- Job: the beam across the base of a pushed server lifter. It carries the mast's foot and joins the two legs.
- Datum: middle of the beam (x), back face of the mast's spine (y, forward positive), floor (z).
- Spine: an upright steel channel, 76 mm wide outside. It reaches 30 mm forward from the datum and down to z = 75, and is welded to the beam.
- End plates are welded on at x = ±230. The legs' centrelines are at x = ±260.
- Castor arms lie flat on the beam's top at z = 155.
- Two 5 mm cheeks are welded to its underside at z = 75, centred on x = ±11.8, within 20 mm behind the spine.
- Load: 150 kg, centred at y = 350.
- Room: up to 40 mm behind the spine.
- Indoors; 500 a year.

The load bends the beam between the legs and also twists it, so I want a closed section: box tube 80 × 50 × 4 in S235, sawn to 460 mm and powder coated.

Each half carries 736 N with the load 345 mm in front of the beam's centre, a twist of 254 N m. Over the 76 × 46 mm middle line that is 254,000 / (2 × 3,496 × 4) = 9 MPa.

The spine has to sit in the beam, so a notch 76.4 mm wide and 30 mm deep is milled through the full height. That leaves 0.2 mm each side for fitting before welding. Behind it remains a channel 80 high and 20 deep, which also gives the cheeks their seat. Even alone, and with the full 736 N × 260 mm on it, it bends at about 23 MPa.

The part in FreeCAD (millimetres):

```python
"""Cross member.

The origin is the middle of the beam, at y = 5 and z = 115 from the brief's datum.
Here y points backward, against the brief's, so the notch is on the -y side.
"""

import FreeCAD as App
import Part
from FreeCAD import Vector

MAST_D = 80
LEG = 40
LEG_X = 260
FRONT_Y = 52
PLATE_T = 10
BEAM_H, BEAM_D, BEAM_WALL, BEAM_R, BEAM_L = 80, 50, 4, 6, 2 * LEG_X - LEG - 2 * PLATE_T
SHEET_T = 2
BEAM_Y = FRONT_Y + SHEET_T
RECESS = 34
SPINE_T = 4
SPINE_X = RECESS + SPINE_T
SPINE_Y = MAST_D + SPINE_T
NOTCH_W = 2 * SPINE_X + 0.4


def rounded_bar(depth, height, radius):
    """Bar along X, centred on the origin, with its long edges rounded."""
    bar = Part.makeBox(BEAM_L, depth, height, Vector(-BEAM_L / 2, -depth / 2, -height / 2))
    long_edges = [e for e in bar.Edges if e.BoundBox.XLength > BEAM_L / 2]
    return bar.makeFillet(radius, long_edges)


bore = rounded_bar(BEAM_D - 2 * BEAM_WALL, BEAM_H - 2 * BEAM_WALL, BEAM_R - BEAM_WALL)
notch_d = 2 * (SPINE_Y - BEAM_Y)
notch = Part.makeBox(
    NOTCH_W, notch_d, BEAM_H, Vector(-NOTCH_W / 2, -BEAM_D / 2 - notch_d / 2, -BEAM_H / 2)
)

beam = rounded_bar(BEAM_D, BEAM_H, BEAM_R)
beam = beam.cut(bore)
beam = beam.cut(notch)  # takes the spine

result = beam
Part.show(result)
```
